First pinion of a wheel drive, on the shaft of a brushed motor. The motor turns at 19,700 rpm free and gives 0.25 N·m in hard running, 0.87 N·m when the wheel is blocked. It reverses often.

The motor's shaft is plain and round, 5 mm in diameter, and ends 19 mm from the motor's face. The gear that you drive has 57 teeth of module 0.8, 20° pressure angle and a profile shift of −0.3. Its teeth lie from 9 to 17 mm from the same face, and its axis is 28.8 mm from the motor's. The stage must reduce 3.8 to 1. Screw heads lie less than 8.5 mm from the face, beyond 10 mm from the axis.

The gears run greased but not sealed, indoors. Six pinions a year.

A ratio of 3.8 on 57 teeth needs 15 teeth, and 0.8 × (15 + 57) / 2 gives the 28.8 mm centres. Fifteen teeth would be undercut, so I shift the profile by +0.3. That answers the gear's −0.3 and keeps the centres standard. The tip diameter is 14.08 mm.

At a stall the tooth force is 0.87 / 0.006 = 145 N, which is light. Speed is the harder case: the teeth pass at 12 m/s. So the pinion is 42CrMo4, turned, hobbed and hardened.

It is 10 mm long, from 8 to 18 mm off the motor's face, and so covers the gear by 1 mm at each end.

The shaft has no flat or key, so the bore is ground to 4.98 mm for a 0.02 mm press. With 2.7 mm of steel under the teeth, that grips with over 10 N·m by calculation, far above the stall.

CAD program (CadQuery, mm):

```python
"""Motor pinion. Its end at z = 0 lies 8 mm from the motor's face, and z runs away from the motor."""

import math
import cadquery as cq


def polar(radius, angle):
    return radius * math.cos(math.radians(angle)), radius * math.sin(math.radians(angle))


LEAD = 0.4
FINE_PRESS = 0.02
MOTOR_PINION = (0.8, 15, 0.3)
BACKLASH = 0.06  # taken off each gear's teeth


def tip(gear):
    return gear[0] * (gear[1] + 2 + 2 * gear[2])


MOTOR_SHAFT = 5
GEAR_FACE = 8
LENGTH = GEAR_FACE + 2


def tooth_gaps(gear, length):
    """The gaps of a 20 degree involute gear, with a tooth on the x axis."""
    module, teeth, shift = gear
    pressure, pitch_r = math.radians(20), module * teeth / 2
    base, root, outer = pitch_r * math.cos(pressure), pitch_r - (1.25 - shift) * module, tip(gear) / 2 + 0.05
    start = max(base, root + 0.2 * module)
    middle = (start + outer) / 2

    def involute(angle):
        return math.tan(angle) - angle

    half_tooth = (math.pi / 2 + 2 * shift * math.tan(pressure) - BACKLASH / module) / teeth + involute(pressure)

    def flank_angle(r):
        return math.degrees(math.pi / teeth - half_tooth + involute(math.acos(min(base / r, 1))))

    def flank(r, way):
        return polar(r, way * flank_angle(r))

    foot = flank_angle(start) * 0.6
    gap = (
        cq.Workplane("XY")
        .moveTo(*flank(start, -1))
        .threePointArc(flank(middle, -1), flank(outer, -1))
        .lineTo(outer + module, 0)
        .lineTo(*flank(outer, 1))
        .threePointArc(flank(middle, 1), flank(start, 1))
        .lineTo(*polar(root, foot))
        .lineTo(*polar(root, -foot))
        .close()
        .extrude(length)
        .val()
    )
    return (
        cq.Workplane("XY")
        .polarArray(0, 180 / teeth, 360, teeth)
        .eachpoint(lambda loc: gap.moved(loc))
    )


blank = (
    cq.Workplane("XY")
    .circle(tip(MOTOR_PINION) / 2)
    .circle((MOTOR_SHAFT - FINE_PRESS) / 2)
    .extrude(LENGTH)
    .faces("<Z or >Z")
    .edges()
    .chamfer(LEAD)
)

result = blank.cut(tooth_gaps(MOTOR_PINION, LENGTH))
```
